Lever that turns a crank's rotation into a leg's stroke in a toy. Positions are (back, up) in mm from the toy's front paw tips and the floor; "out" is from its mid-plane.
- Pivot: fixed ABS post, 5 mm across, at (99, 69.5). Room for the lever on it: 16.5 to 19.6 out.
- Crank: axis at (114, 69.5), throw 3 mm, 4 mm acetal pin reaching 19.5 out.
- Output: an acetal link with a 4.25 mm hole at (82, 69), lying 22.6 to 25.4 out. It may drift outward by 2.3 mm and must not come off.
- Once a turn, at the low end of the crank side's swing, the lever presses a switch lever down to 59.4 up at 116 back. That lever spans 17.3 to 20.5 out and springs up by about 1.7 mm when free.
- The child pushes the rocker on from the side, against that raised switch lever.
- At overload, in mid-stroke, the crank pin pushes with 25 N. A hard push on the toy, which stands at the low end of that swing, puts about 40 N on the pin. 2.2 strokes a second; 100,000 a year.

With the crank 15 mm from the pivot and a 3 mm throw, the lever swings 11.5° each way. The crank pin slides 6 mm along it, so the slot is 4.2 mm wide with 6.6 mm between its end centres.

The lever is moulded in PA6, which runs well against the acetal crank and link. It is a flat plate, 2.8 mm thick and 9 mm wide. Across the pivot hole 40 N × 15 mm = 600 N mm gives 20 MPa, and the strips beside the slot see about as much.

A 6.6 mm boss carries the output pin out to the link's layer and is cored from behind. The pin reaches 5.7 mm past the link's inner face. Even after 2.3 mm of drift the link is still fully on it.

A rounded heel under the crank arm presses the switch. Its inner edge has a bevel, 1.5 mm wide and 2.4 mm high, which wedges the raised switch lever down as the child pushes the rocker on.

CAD program (CadQuery, mm):

```python
"""Rocker left."""

import math
import cadquery as cq

DRAFT = 1
RIB_DRAFT = 0.6
PLAY = 0.25
CRANK_AT, ROCKER_AT, ROCKER_TIP = (114, 69.5), (99, 69.5), (82, 69)
THROW = 3
PIN_D = 4
POST_D = 5
ROCKER_WIDE = 9
HEEL_R = 2
HEEL_LEAD = 1.5, 2.4  # run and rise of the bevel that presses the count lever down while the rocker is pushed on
ROCKER_X = (16.7, 19.5)
LINK_X = (22.6, 25.4)
TAB_X = (25.8, 28.3)


def lean(degrees):
    return math.tan(math.radians(degrees))


def lateral(at, x0, x1, d, draft=0.0):
    """A post along x at (y, z), d across at x0; a positive draft widens it along its way."""
    start, way, long = cq.Vector(x0, *at), cq.Vector(1, 0, 0), x1 - x0
    if draft:
        post = cq.Solid.makeCone(d / 2, d / 2 + long * lean(draft), long, start, way)
    else:
        post = cq.Solid.makeCylinder(d / 2, long, start, way)
    return cq.Workplane(obj=post)


def towards(at, degrees, far):
    return at[0] + far * math.cos(math.radians(degrees)), at[1] + far * math.sin(math.radians(degrees))


def bearing(a, b):
    return math.degrees(math.atan2(b[1] - a[1], b[0] - a[0]))


ROCKER_SPAN = math.dist(ROCKER_AT, CRANK_AT)
ROCKER_TILT = -math.degrees(math.asin(THROW / ROCKER_SPAN))  # it rests at the end of its swing, with the toy on all four feet
CRANK_TURN = ROCKER_TILT - 90
ROCKER_TAIL = towards(ROCKER_AT, ROCKER_TILT, ROCKER_SPAN + THROW + 0.5)
HEEL_AT = towards(ROCKER_TAIL, CRANK_TURN, 4.5)  # the rocker's heel, which presses the count switch there


def pin(at, start, end, draft=0.0):
    """A lever's pin."""
    return lateral(at, start, end, PIN_D, -draft).faces(">X").edges().chamfer(0.4)


def bar(a, b, wide):
    """A lever's arm from a to b, as thick as the rocker."""
    return (
        cq.Workplane("YZ", origin=(ROCKER_X[0], 0, 0))
        .pushPoints([((a[0] + b[0]) / 2, (a[1] + b[1]) / 2)])
        .slot2D(math.dist(a, b) + wide, wide, bearing(a, b))
        .extrude(ROCKER_X[1] - ROCKER_X[0])
    )


def make_rocker_left():
    crank_slot = (
        cq.Workplane("YZ", origin=(ROCKER_X[0], 0, 0))
        .pushPoints([towards(ROCKER_AT, ROCKER_TILT, ROCKER_SPAN)])
        .slot2D(2 * THROW + 0.6 + PIN_D + 0.2, PIN_D + 0.2, ROCKER_TILT)
        .extrude(ROCKER_X[1] - ROCKER_X[0])
    )
    rocker = (
        bar(ROCKER_AT, ROCKER_TAIL, ROCKER_WIDE)
        .union(bar(ROCKER_AT, ROCKER_TIP, ROCKER_WIDE))
        .union(lateral(HEEL_AT, *ROCKER_X, 2 * HEEL_R))
        .cut(lateral(ROCKER_AT, *ROCKER_X, POST_D + PLAY))
        .cut(crank_slot)
    )

    (run, rise), x, low = HEEL_LEAD, ROCKER_X[0], HEEL_AT[1] - HEEL_R
    bevel = (
        cq.Workplane("XZ", origin=(0, ROCKER_AT[0], 0))
        .polyline([(x, low + rise), (x, low - rise), (x + 2 * run, low - rise)])
        .close()
        .extrude(-(ROCKER_TAIL[0] + ROCKER_WIDE - ROCKER_AT[0]))
    )
    return (
        rocker.cut(bevel)
        .union(lateral(ROCKER_TIP, ROCKER_X[1], LINK_X[0] - 0.2, 6.6))
        .union(pin(ROCKER_TIP, LINK_X[0] - 0.2, TAB_X[1], RIB_DRAFT))  # it stands out of the link by more than their end play
        .cut(lateral(ROCKER_TIP, ROCKER_X[0], LINK_X[0] - 1.6, 3.6, -DRAFT))
    )


result = make_rocker_left()
```
